- Job: closes the underside of a tracked firefighting robot's hull and ties its two side rails together.
- Datum: middle of the hull, x forward, y left.
- Rails: inner faces at y = ±430, lower edges level with this part's underside, 260 mm above the ground, but for a lobe at each track pivot.
- End plates: outer faces at x = ±925. They and two rows of cross plates, at x = ±560, stand on this part, as do two 8 mm ribs at y = ±135, from x = 565 to 915.
- Two water strainers above it have bowls 74 mm across, at x = -814, y = ±125. They are unscrewed downward from outside.
- An oil drain socket, 32 mm across, passes through at x = 300, y = -165.
- Load: a 16 kN tow on one rail, half of which must cross to the other.
- Surroundings: rubble below; fire water and leaked oil above.
- Needed: 20 a year.

The part is a flat floor that also works as a shear web. Half the tow, 8 kN, crosses along 1,850 mm. In 5 mm plate that is 8,000 / (1,850 × 5) = 0.9 MPa, so strength doesn't set the thickness. I take 5 mm to stand knocks from rubble and long welds; it weighs about 62 kg.

Mild steel S235 is enough. The plate is laser-cut in one piece, 1,850 × 860. That is the full room between the rails, so it is laid down first and the rails are set against its long edges; it is welded all round, then painted with the hull. It has no folds, since rails and end plates stiffen its edges.

Two 90 mm holes leave 8 mm round each strainer bowl. The drain socket gets a 32.4 mm hole and is welded in. Six 30 mm holes, at x = -740, 0 and 740 and y = ±250, let water out ahead of, between and behind the cross plates. From between the ribs it runs back through the gap in the middle of the cross plates.

The part in build123d (millimetres):

```python
"""Belly. The strainers' bowls are unscrewed through it.
The origin is on the ground, below the middle of the hull."""

import math
from build123d import *

UP = (0, 0, 1)
FORE = (1, 0, 0)
SIDES = (-1, 1)
RAIL_Y = 450
RAIL_THICK = 20
BELLY_Z = 260
BELLY_THICK = 5
HULL_X = 925
CROSS_THICK = 10
MAIN_Z = 342
TEE_RUN = 172
FLANGE_THICK = 15
BRANCH_LONG = 95
BRANCH_THREAD = 20
STRAINER_LONG = 100
BOWL_HOLE = 90
SUMP_DRAIN = (300, -165)
SOCKET_D = 32


def at(point, way=UP):
    """A place whose z axis points along way and whose y axis points upward: where a screw's head bears, or a round piece stands."""
    level_way = Vector(UP).cross(Vector(way))
    return Location(Plane(origin=point, x_dir=level_way if level_way.length > 1e-9 else FORE, z_dir=way))


def level(z):
    return Plane.XY.offset(z)


def shape(outline, radius=0):
    """A flat face from its corners; a third number rounds that corner."""
    face = Face(Wire.make_polygon([p[:2] for p in outline]))
    for p in outline:
        if r := p[2] if len(p) > 2 else radius:
            face = face.fillet_2d(r, [min(face.vertices(), key=lambda v: math.dist((v.X, v.Y), p[:2]))])
    return face


def box(u0, u1, v0, v1):
    return [(u0, v0), (u1, v0), (u1, v1), (u0, v1)]


def disc(d, centre=(0, 0)):
    return Face(Wire.make_circle(d / 2, Plane(origin=centre)))


def slab(plane, outline, thick, cut=(), radius=0, mode=Mode.ADD):
    """Extrudes an outline, less the faces that lie inside it."""
    face = outline if isinstance(outline, Face) else shape(outline, radius)
    face = Face(face.outer_wire(), [c.outer_wire() for c in cut])
    add(Solid.extrude(plane * face, plane.z_dir * thick), mode=mode)


def drill(places, d, depth, start=-0.5):
    """A hole along the shank of each screw, from start to depth under its head."""
    add([Solid.make_cylinder(d / 2, depth - start, Plane(origin=(0, 0, -depth))).moved(p) for p in places], clean=False, mode=Mode.SUBTRACT)


def flat(plane, outline, thick, cut=(), radius=0, holes=()):
    """A plain plate; holes are (places, diameter, depth) for its screws."""
    with BuildPart() as plate:
        slab(plane, outline, thick, cut, radius)
        for row in holes:
            drill(*row)
    return plate.part


HULL_Y = RAIL_Y - RAIL_THICK
TEE_X = -HULL_X + CROSS_THICK + FLANGE_THICK
BRANCH_X = TEE_X + TEE_RUN / 2
STRAINERS = [at((BRANCH_X, sy * (BRANCH_LONG - BRANCH_THREAD), MAIN_Z), (0, sy, 0)) for sy in SIDES]

bowls = [disc(BOWL_HOLE, (BRANCH_X, (p * Pos(0, 0, STRAINER_LONG / 2)).position.Y)) for p in STRAINERS]

result = flat(level(BELLY_Z), box(-HULL_X, HULL_X, -HULL_Y, HULL_Y), BELLY_THICK, [disc(SOCKET_D + 0.4, SUMP_DRAIN), *bowls, *(disc(30, (x, y)) for x in (-740, 0, 740) for y in (-250, 250))])
```
